- Carries a lift motor above, and a spray head below, the end of a drone's arm.
- Datum: the rotor axis where it crosses the arm's centre line. x points outward along the arm, z up.
- Arm: 50 mm round carbon tube ending at x 40. It has a 4 mm hole in its top at x -30 and an 18 mm hose hole underneath at x 0.
- Motor: its flat plate rests at z 29, with M4 screws at x ±24, y ±33.5.
- Spray head: a 51 x 35 mm rubber flange at z -38, M3 screws at x ±21, y ±12, its hose on the rotor axis. Under 0.5 kg.
- Thrust 440 N upward; torque up to 31 N m about the rotor axis.
- The motor must stay level, and the tube must not be crushed.
- Constant spray mist. 1,600 a year.

Every main face runs parallel to the tube, so the part is sawn from an extruded profile, 84 mm long, bored for the tube, slit, and otherwise milled only where the section changes. At 1,600 a year that costs less metal and time than a billet.

The ring round the tube has a 50.1 mm bore and about 3.4 mm of wall. As extruded, the bore can be some tenths of a millimetre out, too much for a seat on carbon, so the profile has a 49.1 mm bore and the last 0.5 mm a side is bored out before the ring is slit. A 2 mm slit underneath lets it clamp all round, which spares the carbon from point loads. Cutting away the pad's corners leaves narrow ears at each end, and an M4 screw closes each pair. A 4 mm dowel hole at x -30 lines up with the tube's, so the motor stays level even if the clamp slips.

Wings 5 mm thick carry the motor. Two screws lift 220 N, 11.5 mm outside the thick middle: 220 x 11.5 / 350 mm³ = 7 MPa. The wings leave room for screw heads below.

The lower pad, 52 x 36 mm, backs the whole rubber flange but for the slit, with blind M3 threads and an 18 mm hose hole.

The part in CadQuery (millimetres):

```python
"""Motor mount."""

import cadquery as cq

PITCH = {3: 0.5, 4: 0.7, 5: 0.8, 6: 1.0, 8: 1.25}
CLEAR = {3: 3.4, 4: 4.5, 5: 5.5, 6: 6.6}

TUBE_D = 50
TUBE_PAST = 40
SEAT_D = TUBE_D + 0.1
RING_D = 58
MOUNT_IN, MOUNT_TOP, MOUNT_WING, WING_T, PAD_W, PAD_Z, PAD_L, EAR_W, EAR_ROOT, SLIT = 44, 29, 38, 5, 36, -38, 52, 16, -27.5, 2
MOTOR_HOLES, BOOT_HOLES, PINCH_XS, PINCH_Z = (24, 33.5), (21, 12), (TUBE_PAST - 6, -MOUNT_IN + 7), -32.5
HOSE_HOLE = 18
KEY_X = -30
KEY_D = 4
LENGTH = MOUNT_IN + TUBE_PAST


def mount_section():
    """The plane of the mount's section, at its inner end."""
    return cq.Workplane("YZ", origin=(-MOUNT_IN, 0, 0))


def bar(width, height, z):
    """A rectangular bar along the whole mount, centred on the height z."""
    return mount_section().center(0, z).rect(width, height).extrude(LENGTH)


def ear_relief():
    """Four of these leave a pair of clamping ears at each end of the pad."""
    x0, x1 = PAD_L / 2, MOUNT_IN + 4
    y0, y1 = EAR_W / 2, PAD_W / 2 + 6
    return (
        cq.Workplane("XY", origin=(0, 0, PAD_Z))
        .rarray(x0 + x1, y0 + y1, 2, 2)
        .rect(x1 - x0, y1 - y0)
        .extrude(EAR_ROOT - PAD_Z)
        .edges("|Z")
        .fillet(3.5)
    )


part = (
    mount_section().circle(RING_D / 2 - 0.5).extrude(LENGTH)
    .union(bar(2 * MOUNT_WING, WING_T, MOUNT_TOP - WING_T / 2).edges("|X").fillet(1))
    .union(bar(44, 10, MOUNT_TOP - 7))
    .union(bar(PAD_W, 20, PAD_Z + 10).edges("|X").fillet(1))
    .cut(mount_section().circle(SEAT_D / 2).extrude(LENGTH))
    .cut(ear_relief())
    .cut(bar(SLIT, -PAD_Z, PAD_Z / 2))
)

# Motor and key holes, down through the top
top = cq.Workplane("XY", origin=(0, 0, MOUNT_TOP))
part = part.cut(
    top.rarray(2 * MOTOR_HOLES[0], 2 * MOTOR_HOLES[1], 2, 2).circle(CLEAR[4] / 2).extrude(-WING_T)
).cut(
    top.center(KEY_X, 0).circle(KEY_D / 2).extrude(-5)
)

# Hose hole and blind boot holes, up into the pad
part = part.cut(cq.Workplane("XY", origin=(0, 0, PAD_Z)).circle(HOSE_HOLE / 2).extrude(16))
for d, depth in ((3, 8), (3 - PITCH[3], 8 + 3.5 * PITCH[3])):
    part = part.cut(
        cq.Workplane("XY", origin=(0, 0, PAD_Z))
        .rarray(2 * BOOT_HOLES[0], 2 * BOOT_HOLES[1], 2, 2)
        .circle(d / 2)
        .extrude(depth)
    )

# Pinch screws: clearance in one ear, tapping size in the other
pinch_points = [(x, 0) for x in PINCH_XS]
ear_t = (EAR_W - SLIT) / 2
part = part.cut(
    cq.Workplane("XZ", origin=(0, -EAR_W / 2, PINCH_Z))
    .pushPoints(pinch_points)
    .circle(CLEAR[4] / 2)
    .extrude(-ear_t)
).cut(
    cq.Workplane("XZ", origin=(0, EAR_W / 2, PINCH_Z))
    .pushPoints(pinch_points)
    .circle(4 / 2)
    .extrude(ear_t)
)

result = part
```
